This piece joins a pool cleaner's hose to a fixed hollow ball of 47 mm diameter, the centre of which is the datum. It must turn endlessly on the ball, tilt about 25° every way and stay on under a 40 N pull. The ball's flange rises to 18 mm below centre near its waist, at radius 18. Upward, a soft hose cuff grips from 35 mm above centre and has a groove for a ring, 2.6 mm wide, at 58 mm; a standard 38 mm pool vacuum cuff must fit as well. A pole attaches with a 1/4 in pin through a 14 mm gap. Small leaks inward do no harm, but the ball swells slightly in water. Annual quantity is 20,000.

PP stretches without cracking, which the socket needs twice: when it is stripped off its mould core and when it is pressed over the ball.

The inside is a sphere with 0.25 mm of play all round, close enough to seal and loose enough for a swollen ball. Its lip, 6.5 mm below centre, overlaps the ball by 0.66 mm. A 40 N pull makes about 26 N of hoop force there, on some 20 mm², which opens the lip by only a few hundredths of a millimetre.

The spigot tapers from 39.5 to 37.6 mm for a 38 mm cuff and carries a ring 0.5 mm proud at 58 mm. Two lugs, 4.4 mm thick and 14 mm apart, stand on a thickened pad. Their 6.5 mm holes are drilled in line, 39.5 mm from the axis, so the pole clears the socket.

The part in FreeCAD (millimetres):

```python
"""Swivel socket. Snaps over the ball; carries the hose spigot and the pole lugs."""

from math import radians, tan

import FreeCAD as App
import Part
from FreeCAD import Vector

DRAFT = 1.0
BALL_R = 23.5
SOCKET_R, SOCKET_MOUTH = 26.3, 8
SOCKET_LIP, SOCKET_THROAT = 6.5, 16.6
COLLAR_Z, COLLAR_H = 28, 0.3  # the low step round the spigot's foot
SOCKET_PLAY = 0.25  # the close fit is the swivel's seal, and leaves the wet ball room to swell
SPIGOT_ROOT_D, SPIGOT_TIP_D, SPIGOT_TOP = 40, 37.6, 68  # taper for a 38 mm (1 1/2 in) pool vacuum cuff
SPIGOT_RING_Z, SPIGOT_RING_H, SPIGOT_RING_W = 58, 0.5, 2.6  # keeps the cuff on
LUG_REACH, LUG_Z, LUG_H, LUG_T, LUG_GAP, LUG_HOLE = 39.5, 7, 16, 4.5, 14, 6.5  # for a 1/4 in pole pin
PAD_HALF = 30


def slope(run, angle=DRAFT):
    return run * tan(radians(angle))


def upright(*points):
    """The points (x, z) on the XZ plane."""
    return [Vector(x, 0, z) for x, z in points]


def outline(points):
    """A closed outline."""
    return Part.Face(Part.makePolygon(points + points[:1]))


def arc(start, end, radius):
    """An arc on the XZ plane that bulges away from the origin."""
    chord, middle = end - start, (start + end) * 0.5
    out = chord.cross(Vector(0, 1, 0)).normalize()
    if out.dot(middle) < 0:
        out = out * -1
    rise = radius - (radius ** 2 - (chord.Length / 2) ** 2) ** 0.5
    return Part.Arc(start, middle + out * rise, end).toShape()


def spigot_r(z):
    return (SPIGOT_ROOT_D + (SPIGOT_TIP_D - SPIGOT_ROOT_D) * (z - 17) / (SPIGOT_TOP - 17)) / 2


def spigot_ring():
    """The ring on the spigot, from its upper foot down."""
    return [(spigot_r(SPIGOT_RING_Z + SPIGOT_RING_W * k) + h, SPIGOT_RING_Z + SPIGOT_RING_W * k) for k, h in ((0.5, 0), (0.08, SPIGOT_RING_H), (-0.08, SPIGOT_RING_H), (-0.5, 0))]


drilled = True

origin, up = Vector(0, 0, 0), Vector(0, 0, 1)
seat = BALL_R + SOCKET_PLAY
lip, throat, foot = (seat ** 2 - SOCKET_LIP ** 2) ** 0.5, SOCKET_THROAT, spigot_r(17) + COLLAR_H
root = (SOCKET_R ** 2 - foot ** 2) ** 0.5

mouth = upright((SOCKET_R, 0), (SOCKET_R + 0.1, -SOCKET_MOUTH), (seat + 0.5, -SOCKET_MOUTH), (lip, -SOCKET_LIP))
spigot = upright((throat, (seat ** 2 - throat ** 2) ** 0.5), (throat - 0.5, SPIGOT_TOP), (spigot_r(SPIGOT_TOP) - 0.8, SPIGOT_TOP), (spigot_r(SPIGOT_TOP - 1.5), SPIGOT_TOP - 1.5),
                 *spigot_ring(), (spigot_r(COLLAR_Z), COLLAR_Z), (spigot_r(COLLAR_Z) + COLLAR_H, COLLAR_Z), (foot, root))
profile = Part.Wire(
    Part.makePolygon(mouth).Edges
    + [arc(mouth[-1], spigot[0], seat)]
    + Part.makePolygon(spigot).Edges
    + [arc(spigot[-1], mouth[0], SOCKET_R)]
)
socket = Part.Face(profile).revolve(origin, up, 360)

# Witness line down the side away from the lugs
edge = SOCKET_R + 0.2
line = upright((-edge, 0), (-edge - 0.1, 0.5 - SOCKET_MOUTH), (1 - SOCKET_R, 0.5 - SOCKET_MOUTH), (1 - SOCKET_R, 0), (-23.2, 10), (-foot, root - 1), (-foot - 0.1, root + 0.2))
witness = Part.Face(Part.Wire(Part.makePolygon(line).Edges + [arc(line[-1], line[0], edge)]))
witness.translate(Vector(0, -0.3, 0))
socket = socket.fuse(witness.extrude(Vector(0, 0.6, 0))).removeSplitter()

# The lugs stand on a pad
pad = outline(upright((SOCKET_R - 1, -SOCKET_MOUTH), (SOCKET_R + 0.15, -SOCKET_MOUTH), (SOCKET_R + 0.3, LUG_Z), (SOCKET_R - 3.5, LUG_Z + 5), (SOCKET_R - 2.5, LUG_Z)))
pad.rotate(origin, up, -PAD_HALF)
socket = socket.fuse(pad.revolve(origin, up, 2 * PAD_HALF)).removeSplitter()

x, y, r = LUG_REACH / 2, -LUG_T / 2, LUG_H / 2
slot = Part.Wire([
    Part.LineSegment(Vector(-x, y, -r), Vector(x, y, -r)).toShape(),
    Part.Arc(Vector(x, y, -r), Vector(x + r, y, 0), Vector(x, y, r)).toShape(),
    Part.LineSegment(Vector(x, y, r), Vector(-x, y, r)).toShape(),
    Part.Arc(Vector(-x, y, r), Vector(-x - r, y, 0), Vector(-x, y, -r)).toShape(),
])
lug = Part.Face(slot).extrude(Vector(0, LUG_T, 0))
lug = lug.makeFillet(1.2, [e for e in lug.Edges if abs(e.CenterOfMass.y) > LUG_T / 2 - 0.01])
t, lean = LUG_T / 2 - 0.05, slope(LUG_H)
drafted = outline([Vector(-LUG_REACH, y, z) for y, z in ((t, 0), (t - lean, LUG_H), (lean - t, LUG_H), (-t, 0), (lean - t, -LUG_H), (t - lean, -LUG_H))])
lug = lug.common(drafted.extrude(Vector(2 * LUG_REACH, 0, 0)))
if drilled:
    lug = lug.cut(Part.makeCylinder(LUG_HOLE / 2, 2 * LUG_T, Vector(LUG_REACH / 2, -LUG_T, 0), Vector(0, 1, 0)))

for s in (1, -1):
    placed = lug.translated(Vector(LUG_REACH / 2, s * (LUG_GAP + LUG_T) / 2, LUG_Z))
    placed = placed.cut(Part.makeSphere(seat + 1))
    placed = placed.cut(Part.makeCylinder(seat + 1, 20, Vector(0, 0, -20)))
    socket = socket.fuse(placed)

result = socket.removeSplitter()
Part.show(result)
```
